The removable side shells of a robot are held at the top edge by a screw that visitors can't see. This part joins the shell to that screw.

Datum: the shell's inside face, and the underside of a fixed horizontal ledge inside it.

- Shell: 1.5 mm steel, flat for 25 mm to one side of the part's centre, then curving.
- Ledge: 1.5 mm steel with a 5.5 mm hole, 44.5 mm in from the shell.
- An M4 screw is driven down through that hole with a long key. Nobody can reach underneath.
- The shell slides on sideways, so nothing may stand above the ledge's underside.
- It resists knocks and rattling only.
- It stays on the shell for life and is coated with it.
- Yearly need: 480.

The screw is 44.5 mm inboard, so the part is a long flat finger with a short leg to fix it to the shell. I cut it from 1.5 mm DC01 and bend it once. It is then the same sheet as the shell and spot welds to it cleanly.

The leg hangs 17 mm down, which gives the welds a flat area and leaves the top face smooth to slide under the ledge. The finger is 54 mm long, so 9.5 mm of metal remains beyond the screw's centre. At 30 mm wide, it keeps 10 mm away from the shell's curve.

Since no hand reaches below, the thread must be captive. A 5.4 mm hole takes an M4 clinch nut pressed in from underneath. The ledge's 5.5 mm hole lets the shell settle before the screw is tightened.

CAD program (CadQuery, mm):

```python
"""Shell tab. z = 0 lies under the waist ledge."""

import cadquery as cq

WIDTH = 572
SKIN = 1.5
TAB_LEG = 17
TAB_L = 54
SIDE = WIDTH / 2
WAIST_SCREW_Y = 240
FOOT_W = 30
CLINCH = {3: (4.2, 6.3, 1.5), 4: (5.4, 7.9, 2), 5: (6.4, 8.7, 2), 6: (8.7, 11, 4)}  # hole, body, height

# The section of the sheet, bent at one thickness inside.
tab = (
    cq.Workplane("XZ")
    .moveTo(0, -TAB_LEG)
    .lineTo(0, -2 * SKIN)
    .tangentArcPoint((2 * SKIN, 0), relative=False)
    .lineTo(TAB_L, 0)
    .lineTo(TAB_L, -SKIN)
    .lineTo(2 * SKIN, -SKIN)
    .tangentArcPoint((SKIN, -2 * SKIN), relative=False)
    .lineTo(SKIN, -TAB_LEG)
    .close()
    .extrude(FOOT_W / 2, both=True)
    .faces(">Z")
    .workplane(origin=(SIDE - SKIN - WAIST_SCREW_Y, 0, 0))
    .hole(CLINCH[4][0], SKIN)
)

result = tab
```
